A hood for the motor and wiring at a robot's elbow. Origin: elbow axis, underside of the chassis plate; x points along the forearm.

- Plate edge: 16 high, radius 84.6, cut flat at x -62 and 55. M3 threads in it, 9 up, at y ±36 behind and ±52 in front.
- Inside: brackets reach radius 82 at the plate; a motor plug reaches x -55. A bracket top slopes up 16° toward +x, 225 high at the axis.
- On that slope, square to it, stands a conduit fitting, 60 across and 34 tall. The hood must lift straight off over it.
- In front: a narrower cover, sides at y ±36.5 leaning in 0.6°, stepped in 3 at 118 to 123 up. Leads and a motor cross between the covers up to 235; above that the narrower one is closed behind by a wall at x 51.5, which rises past the hood's roof to 293.
- A 48 x 70 connector panel stands upright 76 from the axis, at 72° from x.
- Smooth painted look; 100 a year.

The hood is a deep, smooth, hollow shape, so I mould it in ABS, 2.5 mm thick, and paint it. At 100 a year the tool is a real commitment, but prints this tall would each need their layer lines filled.

The plan follows the plate: 84.6 + 0.2 play + 2.5 wall, plus draft, gives an 87.5 mm radius, cut flat behind and in front. Walls lean in 0.6° so that the core draws out downward. The roof slopes 16°, just above the bracket.

The fitting leans back by 34 x sin 16° = 9 mm. So the roof opening is about 63 wide and runs from x -39 to 33, off centre, and the hood lifts straight off.

The panel's opening laps its edge by 3 mm. It runs out at the rim and widens downward, so it needs no side core. The front is cut to the narrow cover's section with 0.3 mm of gap, and the 3 mm step carries on round the sides and back. Four 3.4 mm screw holes are drilled after moulding, for the same reason.

The part in CadQuery (millimetres):

```python
"""Elbow cover. z = 0 of the solid is the chassis plate's underside; heights named _Z count from 352 below it."""

import math
import cadquery as cq

CLEAR = {3: 3.4, 4: 4.5, 5: 5.5, 6: 6.6, 8: 9}
COVER_Z = 352
COVER_WALL = 2.5
COVER_DRAFT = 0.6
SEAM = 0.3
STEP_Z, STEP_H, STEP_IN = 470, 5, 3
ELBOW_R, ELBOW_BACK, ELBOW_FRONT, ELBOW_CORNER = 87.5, -65, 58, 9
ROOF_Z, ROOF_SLOPE, COVER_EDGE = 581, 16, 4
TOWER_W, TOWER_BACK, TOWER_FRONT, TOWER_CORNER, TOWER_LEAN = 73, 49, 199, 16, 1.5
TOWER_Z = 645
BLEND_R, BLEND_LAND = 6, 0.8  # where the elbow cover runs out into the tower
DOOR_Z = ROOF_Z + 6  # top of the opening between the two covers
COVER_SCREW_UP = 9
BACK_SCREW_Y = 36
FRONT_SCREW_Y = 52
ROOF_HOLE_W, ROOF_HOLE_BACK, ROOF_HOLE_FRONT = 63, -39, 33
USER_ANGLE = 72
USER_SEAT = 76
USER_W = 48
USER_H = 70
USER_LAP = 3
ROOF_NORMAL = cq.Vector(-math.sin(math.radians(ROOF_SLOPE)), 0, math.cos(math.radians(ROOF_SLOPE)))


def beyond(origin, normal):
    """A block on the far side of a plane, for trimming."""
    return cq.Workplane(cq.Plane(origin, (0, 1, 0), normal)).rect(600, 600).extrude(300)


def draft_at(z):
    return (z - COVER_Z) * math.tan(math.radians(COVER_DRAFT))


def tower_half(inset, z, stepped=0):
    return TOWER_W / 2 - inset - draft_at(z) - stepped


def elbow_plan(inset, z, stepped=0):
    """A circle about the elbow, cut flat behind and in front; the step leaves the front flat where it is. Outside, it blends into the tower."""
    inward = inset + draft_at(z)
    back, front = ELBOW_BACK + inward + stepped, ELBOW_FRONT - inward
    plan = (
        cq.Sketch()
        .circle(ELBOW_R - inward - stepped)
        .push([((back + front) / 2, 0)])
        .rect(front - back, 3 * ELBOW_R, mode="i")
        .reset()
        .vertices()
        .fillet(ELBOW_CORNER - inset)
        .reset()
    )
    if not inset:
        half = tower_half(-SEAM - BLEND_LAND, z, stepped)
        corners = cq.selectors.BoxSelector((0, -half - 1, -1), (front + 4 * BLEND_R, half + 1, 1))
        plan = (
            plan.push([(front, 0)])
            .rect(6 * BLEND_R, 2 * half)
            .reset()
            .clean()
            .vertices(corners)
            .fillet(BLEND_R)
            .reset()
        )
    return plan


def tower_plan(inset, z, stepped=0):
    """The step runs out in the front corners."""
    back, front = TOWER_BACK + inset + draft_at(z), TOWER_FRONT - inset - (z - COVER_Z) * math.tan(math.radians(TOWER_LEAN))
    return (
        cq.Sketch()
        .push([((back + front) / 2, 0)])
        .rect(front - back, 2 * tower_half(inset, z, stepped))
        .reset()
        .vertices(">X")
        .fillet(TOWER_CORNER - inset - stepped)
        .reset()
        .vertices("<X")
        .fillet(COVER_EDGE + 0.5 - inset)
        .reset()
    )


def stepped_levels(inset, top=TOWER_Z + 20):
    """Heights at which a cover's outline changes, and how far it has stepped in there."""
    drop = inset / 3
    return [(COVER_Z - (inset != 0), 0), (STEP_Z - drop, 0), (STEP_Z + STEP_H - drop, STEP_IN), (top, STEP_IN)]


def stepped_loft(plan, inset):
    sections = [
        plan(inset, z, stepped).moved(cq.Location(cq.Vector(0, 0, z - COVER_Z)))
        for z, stepped in stepped_levels(inset)
    ]
    return cq.Workplane("XY").placeSketch(*sections).loft(ruled=True)


def elbow_body(inset):
    roof = cq.Vector(0, 0, ROOF_Z - COVER_Z) - ROOF_NORMAL * inset
    return (
        stepped_loft(elbow_plan, inset)
        .cut(beyond(roof, ROOF_NORMAL))
        .faces(">Z")
        .edges()
        .fillet(COVER_EDGE - inset)
    )


def doorway(inset, top):
    """The tower's cross-section, just behind the place where the covers meet."""
    jamb = [(tower_half(inset, z, stepped), z - COVER_Z) for z, stepped in stepped_levels(inset, top)]
    return (
        cq.Workplane("YZ", origin=(TOWER_BACK - 1, 0, 0))
        .polyline(jamb + [(-y, z) for y, z in reversed(jamb)])
        .close()
        .extrude(15)
    )


def elbow_outside():
    """The blends end on a land at the tower's sides, and a third runs up from the roof to the tower's back."""
    wall = TOWER_BACK + draft_at(DOOR_Z) - SEAM
    foot = ROOF_Z - COVER_Z + wall * math.tan(math.radians(ROOF_SLOPE))
    flat = 2 * (tower_half(0, DOOR_Z, STEP_IN) - COVER_EDGE - BLEND_R)
    ridge = [
        cq.Workplane(cq.Plane((wall, 0, foot + z), (0, 1, 0), ROOF_NORMAL)).slot2D(flat + 2 * out, 2 * out).val()
        for z, out in ((-0.2, BLEND_R), (0.25 * BLEND_R, 0.4 * BLEND_R), (0.75 * BLEND_R, BLEND_LAND))
    ]
    draft = math.radians(COVER_DRAFT)
    return (
        elbow_body(0)
        .cut(beyond((ELBOW_FRONT + BLEND_R - 0.5, 0, 0), (math.cos(draft), 0, math.sin(draft))))
        .union(cq.Workplane(obj=cq.Solid.makeLoft(ridge)))
    )


def user_notch():
    half = USER_W / 2 - USER_LAP
    notch = (
        cq.Sketch()
        .polygon([
            (-half - 1, -1),
            (half + 1, -1),
            (half, USER_H - USER_LAP),
            (-half, USER_H - USER_LAP),
            (-half - 1, -1),
        ])
        .vertices(">Y")
        .fillet(3)
        .reset()
    )
    c, s = math.cos(math.radians(USER_ANGLE)), math.sin(math.radians(USER_ANGLE))
    face = cq.Plane((USER_SEAT * c, USER_SEAT * s, 0), (-s, c, 0), (c, s, 0))  # from the chassis' underside
    return cq.Workplane(face).placeSketch(notch).extrude(ELBOW_R - USER_SEAT + 1)


def elbow_moulding():
    hole = (
        cq.Workplane("XY", origin=((ROOF_HOLE_BACK + ROOF_HOLE_FRONT) / 2, 0, ROOF_Z - 20 - COVER_Z))
        .slot2D(ROOF_HOLE_FRONT - ROOF_HOLE_BACK + 1, ROOF_HOLE_W + 1)
        .extrude(50, taper=1.5)
    )
    return (
        elbow_outside()
        .cut(elbow_body(COVER_WALL))
        .cut(stepped_loft(tower_plan, -SEAM))
        .cut(doorway(-SEAM, DOOR_Z + 2))
        .cut(user_notch())
        .cut(hole)
    )


def elbow_screws(x, y):
    return (
        cq.Workplane("YZ", origin=(x, 0, COVER_SCREW_UP))
        .pushPoints([(-y, 0), (y, 0)])
        .circle(CLEAR[3] / 2)
        .extrude(1.5 * COVER_WALL, both=True)
    )


screw_draft = draft_at(COVER_Z + COVER_SCREW_UP)
result = (
    elbow_moulding()
    .cut(elbow_screws(ELBOW_BACK + screw_draft, BACK_SCREW_Y))
    .cut(elbow_screws(ELBOW_FRONT - screw_draft, FRONT_SCREW_Y))
)
```
